- One of two pins that fix a 6 g roll cage to the sides of a toy robot's body.
- Measured inward from the cage's outer face: the cage's arc is 4.5 mm thick, with a 3.2 mm through hole. The body starts there, with a blind hole 3.2 mm deep. It is 3.2 mm across behind a 0.3 mm lead-in and narrows by 0.55° a side.
- The cage's centre of mass lies about 30 mm from the pins, so each must hold about 0.9 N mm against swinging. Lifting the car by its cage puts under 0.5 N on each.
- Pushed in and pulled out by a ten-year-old's fingers, many times, with less than 80 N.
- Nothing limits the room outside the cage.
- Yearly need: 400,000.

Two holes in line need two kinds of grip. The arc's hole is straight, so the shank there grips on three ribs, 0.4 mm wide and 3.26 mm over their tops, on a 3.1 mm core. Only the ribs are squeezed, which keeps the push within a hand's strength and the fit elastic.

The body's hole tapers, and a straight solid pin would grip harder and harder toward its bottom. A slit, 1 mm wide, starts 2.2 mm from the head and makes two prongs that follow the taper with 0.03 to 0.045 mm of interference a side. The shank is 7.6 mm long, so it ends 0.1 mm short of the hole's floor and the head can seat.

The head is 4.2 mm across and 3.2 mm long, with two flats to pull by. The pin is ABS, moulded with the parting along its axis and the gate at the head.

The part in CadQuery (millimetres):

```python
"""Cage pin. Its shank is pressed through the arc, and its prongs spring in the torso's tapered hole."""

from math import radians, tan
import cadquery as cq

HOLE = 3.2
TIGHT = 0.06  # interference of a solid pin, over its ribs; the hole stays elastic, so that the kit can be rebuilt
PIN_RIBS = 3
PIN_RIB_W = 0.4
SPRUNG = 0.09  # the same for slit prongs
PIN = HOLE + TIGHT
FINE_PLAY = 0.1  # clearance between the core and the arc's hole, on the diameter
LEAD = 0.3  # lead-in chamfers
DEEP_DRAFT = 0.55  # degrees a side, of the body's hole
RAIL_T = 4.5
SHANK_L = 7.6
PRONG_L = 5.4
PRONG_GAP = 1
HEAD_D = 4.2
PIN_HEAD = 3.2


def lying_pin(*points):
    """A pin along y, from (radius, y) points."""
    return cq.Workplane("XY").polyline(points).close().revolve(360, (0, 0, 0), (0, 1, 0))


def taper(length):
    """What the draft of a socket, and of the pin that fits it, takes off the radius."""
    return length * tan(radians(DEEP_DRAFT))


def pin_relief(length):
    """The room round a solid pin, which lies along y. It leaves narrow ribs to grip by, so that a hand can push the pin home"""
    half, flank = (PIN_RIB_W + TIGHT) / 2, 0.15
    room = cq.Workplane("XZ").circle(HOLE / 2 + FINE_PLAY).circle((HOLE - FINE_PLAY) / 2).extrude(-length)
    rib = (
        cq.Workplane("XZ", origin=(HOLE / 2, 0, 0))
        .polyline([(-flank, -half - flank), (flank, flank - half), (flank, half - flank), (-flank, half + flank)])
        .close()
        .extrude(-length)
    )
    for i in range(PIN_RIBS):
        room = room.cut(rib.rotate((0, 0, 0), (0, 1, 0), i * 360 / PIN_RIBS))
    return room


def pin_head():
    """A rounded head with two flats for the fingers; its underside is at the origin, and it stands along -y."""
    r = HEAD_D / 2
    flat = finger_flat(r - 0.25, 1.1 - PIN_HEAD, -0.5)
    return (
        cq.Workplane("XZ")
        .circle(r)
        .extrude(PIN_HEAD)
        .faces("<Y")
        .edges()
        .fillet(0.9)
        .cut(flat)
        .cut(flat.mirror("XY"))
    )


def finger_flat(z, y0, y1):
    """The room over a flat on the upper side of a pin."""
    return (
        cq.Workplane("YZ")
        .polyline([(y0, z), (y1, z), (y1 + 0.5, z + 0.5), (y0 - 0.5, z + 0.5)])
        .close()
        .extrude(HEAD_D, both=True)
    )


def prong_slot(tip, length, gap=PRONG_GAP):
    return (
        cq.Workplane("XY")
        .center(0, tip + (1 - length) / 2)
        .rect(gap, length + 1)
        .extrude(PIN, both=True)
        .edges("|Z")
        .fillet(gap / 2 - 0.05)
    )


r, prong = PIN / 2, (HOLE + SPRUNG) / 2 - taper(SHANK_L - RAIL_T - 2 * LEAD)
result = (
    pin_head()
    .union(lying_pin((0, 0), (r, 0), (r, RAIL_T + LEAD), (prong, SHANK_L - LEAD), (r - LEAD, SHANK_L), (0, SHANK_L)))
    .cut(pin_relief(RAIL_T))
    .cut(prong_slot(SHANK_L, PRONG_L))
)
```
